- Closes the front of a robot's elbow box and joins the forearm's drive to it.
- Datum: the box's front face and the forearm's roll axis; y across, z up, in mm.
- Box: outline y −165 to 145, z −110 to 183; opening y −156 to 120, z −86 to 158. Below z −110 it bulges up to 14 ahead of its front face.
- Behind: a 100-square motor (pilot Ø95, four M8 on Ø115) at y 64.5, z 101.2, geared to a wheel on the roll axis; and a flat-faced block with two more motors, whose heat must pass on.
- In front: a flat-based gear housing that carries the forearm. The wheel's bearing, 65 bore x 10, lies 16 to 26 ahead of the datum face. Inside it run a shaft bearing, 52 outside x 7, at 2 to 9, and a seal, 52 x 4, at 22 to 26.
- On the plate's top edge, at z 184: a flat bracket for the air outlets, held by two M5 screws at y 99 and 111, 7 ahead of the datum face.
- Bending moment 1.1 kN m standing, 3 kN m at peak.
- Grease in front, dry behind. 400 a year.

Everything here depends on positions: the motor must stand 120 mm from the wheel's bearing, and two assemblies must line up through the plate. I mill it from 30 mm 6061 plate, which also conducts the motors' heat. The motor's pilot and all six dowel holes are cut in one set-up; two of those holes then locate the plate for the boss.

The plate is 14 thick, which gives M8 threads 1.75 diameters. Ten M8 screws hold it to the box, their heads sunk 9 so that the gear housing lies flat. At 3 kN m the upper three share 3,000 / 0.27 = 11 kN.

A boss rises to 26 mm. Outside, it carries the wheel's bearing at Ø65. Inside, one Ø52 bore takes the shaft bearing, against a 2 mm lip, and the seal, so grease stays in front. Grease also reaches the motor's hole, one of its M8 threads, and two threads and a dowel hole for the block: the motor's flange is bedded in sealant, those three screws go in with thread locker, and the dowel is driven in.

The model, in CadQuery:

```python
"""Gear plate. The origin lies on the roll axis, 111 behind the box's front face; x points forward."""

import math
import cadquery as cq

LEAD = 0.5  # lead-in chamfers
TIGHT = 0.01  # of the shaft bearing in its bore
SLIP = 0.02  # of the wheel's bearing on the boss
DRIVEN = 0.02  # of a dowel or key in the piece that keeps it
DOWEL = (8, 20)
M8_CLEARANCE, M8_COUNTERBORE = 9, 15
M5_CORE = 4.2

MOTOR_PILOT = 95
MOTOR_CIRCLE = 115
J4_MODULE = 2
J4_TEETH = 84
J4_PINION_TEETH = 36
J4_GEAR_BEARING = (65, 85, 10)
FRONT_X = 111
PLATE_X = 125
NEAR_Y = -165
FAR_Y = 145
TOP_Z = 183
SILL_Z = -110
PLATE_SCREWS = [(-152, -97), (-50, -98), (60, -98), (132, -10), (132, 84), (128, 132),
                (70, 171), (-10, 171), (-76, 171), (-113, 133)]
PLATE_DOWELS = [(5, -101), (38, 171)]
J4_MOTOR_ANGLE = math.radians(57.5)
J4_DISTANCE = J4_MODULE * (J4_TEETH + J4_PINION_TEETH) / 2
J4_MOTOR_AT = (J4_DISTANCE * math.cos(J4_MOTOR_ANGLE), J4_DISTANCE * math.sin(J4_MOTOR_ANGLE))
MOTOR_BLOCK_SCREWS = [(61, -40), (61, 36), (-103, -40), (-72, 92)]
BLOCK_DOWELS = [(61, -2), (-126, -22)]
CASE_SCREWS = [(14, 160), (104, 160), (124, 20), (84, -72), (-106, 8), (-30, -97)]
CASE_DOWELS = [(-90, 50), (124, 106)]
J5_REAR_BEARING = (40, 52, 7)
REAR_BEARING_X, BOSS_X = FRONT_X + 2, 137  # against a lip in the gear plate; the end of that plate's boss
BOSS_SHOULDER = (J4_GEAR_BEARING[0] + 5, BOSS_X - J4_GEAR_BEARING[2] - 1)  # diameter and x
BRACKET_Z = TOP_Z + 1
BRACKET_SCREWS = [(FRONT_X + 7, y) for y in (99, 111)]

# The plate stands 1 proud of the elbow all round, but ends 1 above its sill
PLATE_SECTION = [(NEAR_Y, SILL_Z + 2), (FAR_Y, SILL_Z + 2), (FAR_Y, 130), (120, TOP_Z), (-90, TOP_Z), (NEAR_Y, 77)]

front = cq.Workplane("YZ", origin=(FRONT_X, 0, 0))
back = cq.Workplane("YZ", origin=(PLATE_X, 0, 0))
boss_end = cq.Workplane("YZ", origin=(BOSS_X, 0, 0))
screw_seats = cq.Workplane("YZ", origin=(FRONT_X + 5, 0, 0))
motor = cq.Workplane("YZ", origin=(FRONT_X, *J4_MOTOR_AT))
top = cq.Workplane("XY", origin=(0, 0, BRACKET_Z))

plate = (
    cq.Workplane("YZ", origin=(FRONT_X, 0, 0))
    .polyline(PLATE_SECTION).close()
    .offset2D(1, "intersection")
    .extrude(PLATE_X - FRONT_X)
    .edges("|X").fillet(8)
)

# Boss, with the seat of the rear bearing
plate = (
    plate
    .copyWorkplane(back).circle(BOSS_SHOULDER[0] / 2).extrude(BOSS_SHOULDER[1] - PLATE_X)
    .copyWorkplane(back).circle((J4_GEAR_BEARING[0] - SLIP) / 2).extrude(BOSS_X - PLATE_X)
    .copyWorkplane(boss_end).circle((J5_REAR_BEARING[1] - TIGHT) / 2).cutBlind(REAR_BEARING_X - BOSS_X)
    .faces(">X").edges().chamfer(LEAD)
    .copyWorkplane(front).circle((J5_REAR_BEARING[1] - 4) / 2).cutBlind(PLATE_X - FRONT_X)
)

# Motor pilot
plate = (
    plate
    .copyWorkplane(motor).circle(MOTOR_PILOT / 2).cutBlind(PLATE_X - FRONT_X)
    .faces("<X").edges(cq.selectors.RadiusNthSelector(-1)).chamfer(LEAD)
)

# Screws and dowels
plate = (
    plate
    .copyWorkplane(front).pushPoints(PLATE_SCREWS).circle(M8_CLEARANCE / 2).cutBlind(PLATE_X - FRONT_X)
    .copyWorkplane(screw_seats).pushPoints(PLATE_SCREWS).circle(M8_COUNTERBORE / 2).cutBlind(9)
    .copyWorkplane(motor).polarArray(MOTOR_CIRCLE / 2, 45, 360, 4).circle(8 / 2).cutBlind(PLATE_X - FRONT_X)
    .copyWorkplane(front).pushPoints(MOTOR_BLOCK_SCREWS + CASE_SCREWS).circle(8 / 2).cutBlind(PLATE_X - FRONT_X)
    .copyWorkplane(top).pushPoints(BRACKET_SCREWS).circle(5 / 2).cutBlind(-11)
    .copyWorkplane(top).pushPoints(BRACKET_SCREWS).circle(M5_CORE / 2).cutBlind(-13)
    .copyWorkplane(front).pushPoints(PLATE_DOWELS + CASE_DOWELS + BLOCK_DOWELS)
    .circle((DOWEL[0] - DRIVEN) / 2).cutBlind(PLATE_X - FRONT_X)
)

result = plate
```
